The front cover of a robot's column has two upright slots, each 17 mm wide and 1,206 mm long. In each runs a 10 mm thick metal blade that carries the robot's chest, along with a few leads of up to 6 mm below it. The open slots show the rails and let in dust and small objects.

Design something that narrows one slot from behind. It must not load the lift or wear against the blade, which moves up and down 900 mm at 150 mm/s, many times a day. The blade stays at least 20 mm from the slot's ends.

The cover is flat for 6.5 mm outside the slot, and then bends. Behind it there are 8 mm of free depth. It need not serve as a finger guard. Quantity: 200 a year.

A brush or closed lips would rub on the blade at every stroke. I leave a narrow gap instead: a flat frame of 1 mm EPDM with a slit 11 mm wide, so the blade passes with 0.5 mm a side. If the cover sits a little off, the soft edge gives way without scratching the blade. It would still rub there at every stroke, so once the cover is on, the lift is run over its full travel and any edge that touches is trimmed back with a knife.

The strip is 29 mm wide and 1,222 mm long. That puts 6 mm of rubber on the cover beside the slot, just short of the bend, and 8 mm at each end, which is enough for bonding. The free lip is 3 mm wide and stays flat by itself. The slit is 1,202 mm long, well past the blade's travel.

It is cut by laser from sheet, with no tool to pay for. The strip closes only 6 of the slot's 17 mm. The slit still shows the rail and admits dust and a thin finger, so the strip keeps out larger objects only.

The model, in CadQuery:

```python
"""Slot strip."""

import cadquery as cq

BLADE_T = 10
SLOT_W = 17
SLOT_Z = (424, 1630)
STRIP_T = 1

length = SLOT_Z[1] - SLOT_Z[0]
lips = (
    cq.Workplane("XY")
    .box(SLOT_W + 12, length + 16, STRIP_T, centered=(True, True, False))
    .edges("|Z")
    .fillet(2)
)
opening = (
    cq.Workplane("XY")
    .box(BLADE_T + 1, length - 4, STRIP_T, centered=(True, True, False))
    .edges("|Z")
    .fillet(1)
)

result = lips.cut(opening)
```
